A fitter sometimes has to open a switch box's door with the switch on. He does it with a screwdriver, from outside, by turning the door catch. Design the stud he turns; it is also the pivot for the catch and for a second lever. We need 3,000 a year.

Depths are inward from the outer face of the box side, which is 1.5 mm steel with a 9.4 hole. A 3 mm lever with a 9.2 bore swings freely on the stud between 1.7 and 4.7 and must not wander along it. The catch, 3 mm steel with a 6.8 hole, sits between 10 and 13 and must turn with the stud. Between them a torsion spring needs a core no thicker than 10.

The catch's spring is light, and the turn is under 10°. A pull on the shut door can put 150 N sideways on the stud. Indoor air.

It is a round part with three diameters, so it is turned from 11SMnPb30, which cuts cleanly, and zinc-plated.

The head, 16 across and 4 high, stays outside the box with 0.2 of play. Two crossed slots, 1.5 wide and 2.5 deep, take a flat screwdriver at whatever angle suits the fitter. A plain head 9 high would also be a knob: its 9 mm rim would let bare fingers turn the lightly sprung catch and open the door on live parts. So the head is low, with a 3 mm chamfer at 45° round its outer end, which leaves a rim of only 1 mm and nothing to grip.

Behind it a 9 mm bearing runs through the box side and the loose lever, and is slim enough for the spring's coils. It ends in a shoulder at depth 10, where the catch seats.

The last 3 mm is knurled at 7 mm and pressed into the catch's 6.8 hole, so the two turn together without a key or a weld. A square end would have nothing to lead it into the smaller hole, so it has a 0.5 chamfer, which brings the tip down to 6.

A groove 0.75 wide and 6 across, just inside the loose lever, takes an E-clip. It keeps the lever in place and the stud in the box before the catch goes on.

CAD program (FreeCAD, mm):

```python
"""Release stud. A screwdriver in its head lifts the catch, so that the door can be opened with the switch on.
Z runs inward from the head's outer end; the outer face of the box side is at Z = 4.2."""

import FreeCAD as App
import Part
from FreeCAD import Vector

SHEET, PLATE = 1.5, 3
WIDTH = 215
SIDE = WIDTH / 2
CAM_Y = 94.5
STUD_HEAD = (16, 4)
STUD_BEARING = 9
STUD_KNURL = 7
DRIVER_SLOT = (1.5, 2.5)
LEVER_Y = SIDE - SHEET - 0.2
E_CLIP = (6, 0.7, 12)
GROOVE_W = 0.75
HEAD_CHAMFER = 3  # leaves a rim of 1, too low for fingers to turn
TIP_CHAMFER = 0.5  # leads the knurl into the catch


def make_turned(steps, grooves=()):
    """Round piece from (diameter, length) steps that follow each other along +Z, with grooves of (diameter, start, width)."""
    cylinders = []
    z = 0
    for d, length in steps:
        cylinders.append(Part.makeCylinder(d / 2, length, Vector(0, 0, z)))
        z += length
    piece = cylinders[0].multiFuse(cylinders[1:]).removeSplitter()
    for size, end in ((HEAD_CHAMFER, 0), (TIP_CHAMFER, z)):
        piece = piece.makeChamfer(size, [e for e in piece.Edges if abs(e.CenterOfMass.z - end) < 1e-4])
    for d, start, width in grooves:
        piece = piece.cut(make_tube(2 * d, d, width).translated(Vector(0, 0, start)))
    return piece


STUD_Y = SIDE + 0.2 + STUD_HEAD[1]
STUD_STEPS = [STUD_HEAD, (STUD_BEARING, SIDE + 0.2 - CAM_Y - PLATE), (STUD_KNURL, PLATE)]
STUD_GROOVE = (E_CLIP[0], STUD_Y - LEVER_Y + PLATE + 0.15, GROOVE_W)


def make_tube(outer, inner, length):
    return Part.makeCylinder(outer / 2, length).cut(Part.makeCylinder(inner / 2, length))


steps = STUD_STEPS
grooves = [STUD_GROOVE]
angles = (0, 90)

piece = make_turned(steps, grooves=grooves)
slot_length = 2 * steps[0][0]
slot_width, slot_depth = DRIVER_SLOT
for angle in angles:
    slot = Part.makeBox(slot_length, slot_width, slot_depth, Vector(-slot_length / 2, -slot_width / 2, 0))
    piece = piece.cut(slot.rotated(Vector(0, 0, 0), Vector(0, 0, 1), angle))

result = piece.removeSplitter()
Part.show(result)
```
